- Upright member at each end of a sliding door's frame. It ties two horizontal tubes together and carries one end of the gear rack that moves the door.
- Datum: midway between the horizontal tubes, on the frame's inner face.
- The tubes are aluminium, 40 high and 20 deep, with their middles at ±386.5.
- The door's skin is bonded to the outer face, 20 from the datum face.
- The rack is 18 high from its back to its pitch line, and lies on the inner face with the middle of that height at +21. Its module 2 teeth point down and reach 2 further. One M5 screw holds it here.
- Drive force along the rack: up to 150 N.
- Rain on the skin side only.
- 80 a year.

The skin and the rack both need flat faces, 20 apart and flush with the horizontal tubes. A sawn piece of the same 40 x 20 section in 6063-T6 gives both without machining. Its length is 773 less two half tubes, 733, so it butts between them and is welded all round. The beads on the outer face are then ground flush, so that the skin finds it flat.

The wall is 5 mm for the sake of the rack's screw. An M5 thread cut straight into it has one diameter of engagement, which is ample for a rack that pulls with 150 N, and it saves an insert. The threaded hole sits 21 above the middle, on the rack's own line.

Welding closes both ends, so a 5.5 mm vent goes through the inner wall at mid-length. The rack with its teeth covers only from 10 to 30 above the middle, so the vent stays open.

The model, in FreeCAD:

```python
"""Door stile. The origin is the middle of the tube, 10 outward from the datum on the inner face; Y points up and Z toward the skin."""

import FreeCAD as App
import Part
from FreeCAD import Vector

DOOR_TUBE = (40, 20, 5)
DOOR_RAILS = (85, 858)
DOOR_RACK = (18, 20)
DOOR_PINION_R = 12
DOOR_RACK_UP = DOOR_PINION_R + DOOR_RACK[0] / 2


def rod(d, start, end):
    """A cylinder between two points."""
    start, end = Vector(*start), Vector(*end)
    return Part.makeCylinder(d / 2, (end - start).Length, start, end - start)


VENT = (5.5, (0, 0, 0), (0, 0, -40))  # lets the air out of a tube that is welded shut
size = DOOR_TUBE
long = DOOR_RAILS[1] - DOOR_RAILS[0] - DOOR_TUBE[0]
holes = [VENT, (5, (0, DOOR_RACK_UP, 0), (0, DOOR_RACK_UP, -20))]

wide, high, wall = size
part = Part.makeBox(wide, long, high, Vector(-wide / 2, -long / 2, -high / 2))
part = part.cut(
    Part.makeBox(
        wide - 2 * wall,
        long + 2,
        high - 2 * wall,
        Vector(-wide / 2 + wall, -long / 2 - 1, -high / 2 + wall),
    )
)
part = part.cut([rod(*hole) for hole in holes])

result = part
Part.show(result)
```
